Design the front end of a servo motor whose pinion runs in an oil-filled gear case. The datum is the mounting face.
- Gear case: pilot bore 110 mm, 5.2 mm deep, with a 56 mm hole for the shaft through its floor; four M8 threads on a 156 mm circle.
- Stator tube: its front face is 20 mm behind the datum, with a 106 mm bore and four M5 threads on a 122 mm circle.
- Shaft: front bearing 6006 (55 × 13 mm), which fixes the shaft; then a 28 mm nose with a lip seal 28 × 42 × 7 mm.
- Up to 5 kN radially on the bearing in short peaks.
- No oil may pass into the motor or out at the joint. The pinion must stay centred within a few hundredths of a millimetre.
- The motor has to come off as one unit.
- 2,000 a year.

Centring runs from the gear case through this part to the pinion, so pilot, bearing seat and rear spigot are fine-turned true to each other. Pilot and spigot are 0.02 mm under their bores.

The body is a 130 mm square, 20 mm thick, sand-cast in A356. The square puts metal in the corners for both sets of screws. The tube's M5 screws go in from the front with their heads sunk 7 mm, just outside the pilot. Once the motor is mounted they are covered, but it comes off by the four M8 screws alone and stays together.

The bearing sits from the rear in a 54.98 mm seat, which grips it by 0.02 mm when cold. That alone does not stop creep: over 55 mm, A356 grows about 0.0005 mm per degree more than the steel ring, so the grip is gone at about 60 °C. The outer ring must also be bonded into its seat with a heat-resistant retaining compound, kept clear of the balls. The lip seal goes in from the pilot's end, on the oil side. An O-ring, 80 × 3 mm, lies in a groove in the pilot's face and is squeezed against the floor of the gear case's bore.

The model, in CadQuery:

```python
"""Small flange."""

import math
import cadquery as cq

DRAFT = 1.5
LEAD_IN = 0.8
CLOSE_PLAY = 0.02  # of the pilots, spigots and shanks that centre a motor's pinion, bearings, brake and resolver; the tie screws draw in a spigot that comes out tight
SEAT_FIT = 0.02  # N7 in a housing
BEARING = (30, 55, 13)  # 6006
SEAL = (28, 42, 7)
FLATS, PILOT, CIRCLE, TIE_R, STATOR, NOSE, O_RING = 130, 110, 156, 61, 110, 28, 80
FLANGE_T = 20
PILOT_H = 5
SPIGOT_H = 4
STATOR_STEP = 4
O_RING_CORD, O_RING_GROOVE, PILOT_GAP = 3, (4, 2.4), 0.2  # squeezed by a fifth
CLEARANCE = {5: 5.5, 8: 9}
HEAD = {5: (8.5, 4)}  # ISO 4762: head, key


def seat(z, into, steps):
    """A bore below a plane, in steps (diameter, depth), each with a lead-in."""
    profile, level = [(0, z)], 0
    for d, depth in steps:
        profile += [
            (d / 2 + LEAD_IN, z + into * level),
            (d / 2, z + into * (level + LEAD_IN)),
            (d / 2, z + into * depth),
        ]
        level = depth
    profile.append((0, z + into * level))
    return cq.Workplane("XZ").polyline(profile).close().revolve(360, (0, 0), (0, 1))


# flange casting
outline = cq.Sketch().rect(FLATS, FLATS).vertices().fillet(12)
pilot = (
    cq.Workplane("XY")
    .circle((PILOT - CLOSE_PLAY) / 2)
    .extrude(-PILOT_H)
    .faces("<Z").edges().chamfer(LEAD_IN)
)
spigot = (
    cq.Workplane("XY", origin=(0, 0, FLANGE_T))
    .circle((STATOR - STATOR_STEP - CLOSE_PLAY) / 2)
    .extrude(SPIGOT_H)
    .faces(">Z").edges().chamfer(LEAD_IN)
)
blank = (
    cq.Workplane("XY")
    .placeSketch(outline)
    .extrude(FLANGE_T, taper=DRAFT)
    .union(pilot)
    .union(spigot)
)

# flange cuts
_, outside, width = BEARING
bearing_seat = seat(
    FLANGE_T + SPIGOT_H, -1, [(outside - SEAT_FIT, width), (outside - 9, width + 1.5)]
)
seal_seat = seat(
    -PILOT_H, 1, [SEAL[1:], (NOSE + 8, PILOT_H + FLANGE_T + SPIGOT_H - width - 1)]
)

mean, (groove_width, groove_depth) = O_RING + O_RING_CORD, O_RING_GROOVE
o_ring_groove = (
    cq.Workplane("XY", origin=(0, 0, -PILOT_H))
    .circle((mean + groove_width) / 2)
    .circle((mean - groove_width) / 2)
    .extrude(groove_depth - PILOT_GAP)
)

motor_holes = (
    cq.Workplane("XY")
    .polarArray(CIRCLE / 2, 45, 360, 4)
    .circle(CLEARANCE[8] / 2)
    .extrude(FLANGE_T)
)
front_tie_holes = (
    cq.Workplane("XY")
    .polarArray(TIE_R, 45, 360, 4)
    .circle(CLEARANCE[5] / 2)
    .extrude(FLANGE_T)
)
front_tie_counterbores = (
    cq.Workplane("XY")
    .polarArray(TIE_R, 45, 360, 4)
    .circle(math.ceil(HEAD[5][0] * 1.08) / 2)
    .extrude(7)
)

result = (
    blank
    .cut(bearing_seat)
    .cut(seal_seat)
    .cut(o_ring_groove)
    .cut(motor_holes)
    .cut(front_tie_holes)
    .cut(front_tie_counterbores)
)
```
